3,840 a year: that's the number of lugs that hold the swinging knives on our mower's rotors, two to a fork. Each must be quick to make and place.

The rotor is a steel tube of 88.9 mm diameter. The knives hang on an M10 bolt whose axis is parallel to the tube's and 70 mm from its centre. Between the two lugs of a fork sits a hardened bush, 9 mm long and 16 mm across, which the bolt clamps. The knives swing on it, and they're 35 mm wide.

At 2,890 rpm a pair of knives with bolt and bush pulls outward with about 2.1 kN, half on each lug. Stones add sharp blows from the front. Forks stand 46 mm apart along the tube. Rust, wet grass and sand are constant.

The steady pull is small for any sensible plate: across the bolt hole the lug is 34.5 mm wide and 6 thick, so 1,050 N gives 1,050 / (24.2 × 6) = 7 MPa. The blows decide the shape. They bend the lug along the tube's circumference, so it widens from a rounded head to a foot of about 43 mm.

The foot is cut to the tube's own radius. It seats without a gap for welding. S355 welds without preheating at this thickness.

The hole is 10.3 mm, close on the bolt. Laser cutting gives outline, saddle and hole in one pass, with no other work on the piece. The inner face is masked from the powder coat, and so is a spot of 20 mm round the hole on the outer face, since paint under the clamped bush, the bolt's head or its nut would creep and let the bolt loosen.

The part in CadQuery (millimetres):

```python
"""Flail lug. The origin lies on the bolt's axis, at half the plate's thickness; z points away from the tube, whose axis is at z = -70."""

import cadquery as cq

ROTOR_D = 88.9
FLAIL_R = 70
LUG_T = 6

lug = (
    cq.Workplane("XZ")
    .polyline([(-22, -34), (22, -34), (15, 16), (-15, 16)])
    .close()
    .extrude(LUG_T / 2, both=True)
    .edges("|Y")
    .edges(">Z")
    .fillet(16)
)

holes = (
    cq.Workplane("XZ")
    .moveTo(0, -FLAIL_R)
    .circle(ROTOR_D / 2)
    .moveTo(0, 0)
    .circle(10.3 / 2)
    .extrude(LUG_T, both=True)
)

result = lug.cut(holes)
```
